Here are the interfaces for the shaft of a 400 W servo motor. Distances are from the mounting face, + forward.

- Output: 14 h6 to +30, key 5 × 5 × 22.5 with square ends from the tip, M5 thread 10 deep. An optional seal runs on the 14 mm from +3 to −1.
- Front bearing, bore 15: −2.9 to −13.9, pushed rearward onto the shaft.
- Rotor core, −20 to −60, slid on from behind: bore 16.08, with a 2.94 mm tab reaching in to radius 7.0. A 1.5 mm plate, bore 15.97, is pressed on at each end.
- Rear bearing, bore 12: −66.5 to −74.5, takes rearward push.
- Encoder hub, from −78.6 back to at most −84.5: 1:10 taper, 7.6 mm at its mouth, no play, M3 screw. Its 2 mm pin at −81.5 reaches in to radius 2.8, in line with the tab.

Loads: 245 N sideways at +15, 98 N axially, 3.8 N m, 6000 rpm. 50,000 a year.

Every seat shares one axis, so the shaft is turned from C45 bar and its output end, journals and taper are then ground between centres. The countersinks of the two end threads serve as those centres. They are 60° cones, 6 and 3.8 mm across at the mouth and 0.87 and 0.69 mm deep, because in a 90° countersink a grinder's 60° centre would bear only on the edge of the thread.

Diameters fall away on both sides of a 19 mm collar. Its front face stops the front bearing and its rear face, at −18.5 mm, the first plate. The 16.02 mm core seat ends in the shoulder that carries the push into the rear bearing.

All three keyways lie in one line, which ties the encoder to the magnets. The output keyway is 25 mm long with a round end, leaving 22.5 mm straight for the key.

Necks 1.3 mm wide and 0.2 mm deep let the grinding wheel run out. At the front neck, 14.6 mm across, bending is 5.3 N m, or about 17 MPa, so C45 needs no hardening for strength. The optional seal does need it: at 6000 rpm its lip rubs at 4.4 m/s, which calls for about 55 HRC, and C45 as turned is far softer and would wear into a groove. Before grinding, the 14 mm is therefore induction hardened to 55 HRC from +3 to −1, deep enough to leave 0.5 mm after grinding. The heat must stay off the output keyway, which ends 2 mm further forward and whose edges could crack in the quench.

CAD program (CadQuery, mm):

```python
"""Shaft."""

import math
import cadquery as cq

LEAD_IN = 0.4
DOWEL_D = 2
SEAL_SEAT_Z = -1                    # from +3 to here the 14 mm is induction hardened to 55 HRC, then ground
FRONT_BEARING, FRONT_BEARING_Z = (15, 35, 11), -2.9            # bore, outside, width; front face
REAR_BEARING, REAR_BEARING_Z = (12, 28, 8), -66.5
FRONT_SHOULDER_Z, REAR_FLOOR_Z = FRONT_BEARING_Z - FRONT_BEARING[2], REAR_BEARING_Z - REAR_BEARING[2]
JOURNAL_GRIP = 0.01
STACK_FRONT = -20
TAB_W, TAB_FLOOR = 3, 6.9           # the sheets' tab runs in a keyway of the shaft
PLATE_T = 1.5
SHAFT_D, SHAFT_END = 13.995, 30
SHAFT_STEP = SEAL_SEAT_Z - 0.3      # the bearing's journal begins behind the seal's seat
KEY_W = 5
KEYWAY_L = 25
KEYWAY_DEPTH = 3
END_THREAD_D, END_THREAD, END_DRILL = 5, 10, 13.5              # depths
COLLAR_D, CORE_SEAT_D = 19, 16.02
COLLAR_BACK = STACK_FRONT + PLATE_T
STUB_D, STUB_TAPER, STUB_Z, SHAFT_BACK = 8, 1 / 10, REAR_FLOOR_Z, -84   # the ground taper centres the disc's hub without play
STUB_THREAD_D, STUB_THREAD, STUB_DRILL = 3, 7, 9
HUB_PIN_Z, HUB_PIN_Y = -81.5, 2.8   # the hub's dowel runs in a keyway in line with the core's, which ties the disc to the magnets
HUB_KEYWAY_W, HUB_KEYWAY_FLOOR, HUB_KEYWAY_END = DOWEL_D + 0.03, HUB_PIN_Y - 0.2, HUB_PIN_Z + 1
NECK_W, NECK_DEPTH = 1.3, 0.2       # run-outs for the grinding wheel


def turned(points):
    """A half section (r, z), revolved."""
    return cq.Workplane("XZ").polyline(points).close().revolve(360, (0, 0, 0), (0, 1, 0))


def deck(y, z=0):
    """A plane that looks up at height y; its own x runs forward."""
    return cq.Workplane("ZX", origin=(0, y, z))


def lean(height, angle):
    return abs(height) * math.tan(math.radians(angle))


def drilled(d, depth, thread, thread_depth, centre_r):
    """The solid of a blind hole that runs down from z = 0, tapped near its mouth, with a 60 degree centre."""
    return turned([(0, 0), (centre_r, 0), (thread / 2, -lean(centre_r - thread / 2, 60)), (thread / 2, -thread_depth),
                   (d / 2, -thread_depth), (d / 2, -depth), (0, -depth - lean(d / 2, 20))])


def stub_r(z):
    return (STUB_D - (STUB_Z - z) * STUB_TAPER) / 2


FRONT_JOURNAL_R, REAR_JOURNAL_R = (FRONT_BEARING[0] + JOURNAL_GRIP) / 2, (REAR_BEARING[0] + JOURNAL_GRIP) / 2
SHAFT_NOSE = [(SHAFT_D / 2 - 0.6, SHAFT_END), (SHAFT_D / 2, SHAFT_END - 0.6), (SHAFT_D / 2, SHAFT_STEP), (FRONT_JOURNAL_R, SHAFT_STEP - 0.9),
              (FRONT_JOURNAL_R, FRONT_SHOULDER_Z), (COLLAR_D / 2, FRONT_SHOULDER_Z)]
SHAFT_TAIL = [(stub_r(SHAFT_BACK) - LEAD_IN, SHAFT_BACK), (stub_r(SHAFT_BACK + LEAD_IN), SHAFT_BACK + LEAD_IN), (STUB_D / 2, STUB_Z),
              (REAR_JOURNAL_R - LEAD_IN, STUB_Z), (REAR_JOURNAL_R, STUB_Z + LEAD_IN), (REAR_JOURNAL_R, REAR_BEARING_Z), (CORE_SEAT_D / 2 - LEAD_IN, REAR_BEARING_Z),
              (CORE_SEAT_D / 2, REAR_BEARING_Z + LEAD_IN), (CORE_SEAT_D / 2, COLLAR_BACK), (COLLAR_D / 2, COLLAR_BACK)]
NECKS = [(FRONT_JOURNAL_R, FRONT_SHOULDER_Z, 1), (REAR_JOURNAL_R, REAR_BEARING_Z, -1), (STUB_D / 2, STUB_Z, -1)]
# centres of the round ends: the front one stops 0.005 short of the collar's back, the rear one lies in the open behind the core's seat
CORE_KEYWAY = (STACK_FRONT - 0.005, REAR_BEARING_Z - TAB_W)

shaft = turned([(0, SHAFT_END), *SHAFT_NOSE, *SHAFT_TAIL[::-1], (0, SHAFT_BACK)])
for r, z, way in NECKS:
    shaft = shaft.cut(turned([(r - NECK_DEPTH, z), (r + 0.1, z), (r + 0.1, z + way * NECK_W), (r - NECK_DEPTH, z + way * NECK_W)]))

# 60 degree centres for grinding, at both ends
end_hole = drilled(END_THREAD_D - 0.8, END_DRILL, END_THREAD_D, END_THREAD, END_THREAD_D / 2 + 0.5)
stub_hole = drilled(STUB_THREAD_D - 0.5, STUB_DRILL, STUB_THREAD_D, STUB_THREAD, STUB_THREAD_D / 2 + 0.4)
shaft = shaft.cut(end_hole.translate((0, 0, SHAFT_END)))
shaft = shaft.cut(stub_hole.rotate((0, 0, 0), (1, 0, 0), 180).translate((0, 0, SHAFT_BACK)))

key_slot = deck(SHAFT_D / 2 - KEYWAY_DEPTH, SHAFT_END).slot2D(2 * KEYWAY_L, KEY_W - 0.02).extrude(KEY_W)    # P9
hub_slot = (
    deck(HUB_KEYWAY_FLOOR, SHAFT_BACK)
    .slot2D(2 * (HUB_KEYWAY_END - SHAFT_BACK) + HUB_KEYWAY_W, HUB_KEYWAY_W)
    .extrude(HUB_KEYWAY_W)
)
core_slot = (
    deck(TAB_FLOOR, sum(CORE_KEYWAY) / 2)
    .slot2D(CORE_KEYWAY[0] - CORE_KEYWAY[1] + TAB_W, TAB_W)
    .extrude(TAB_W)
)

result = shaft.cut(key_slot).cut(hub_slot).cut(core_slot)
```
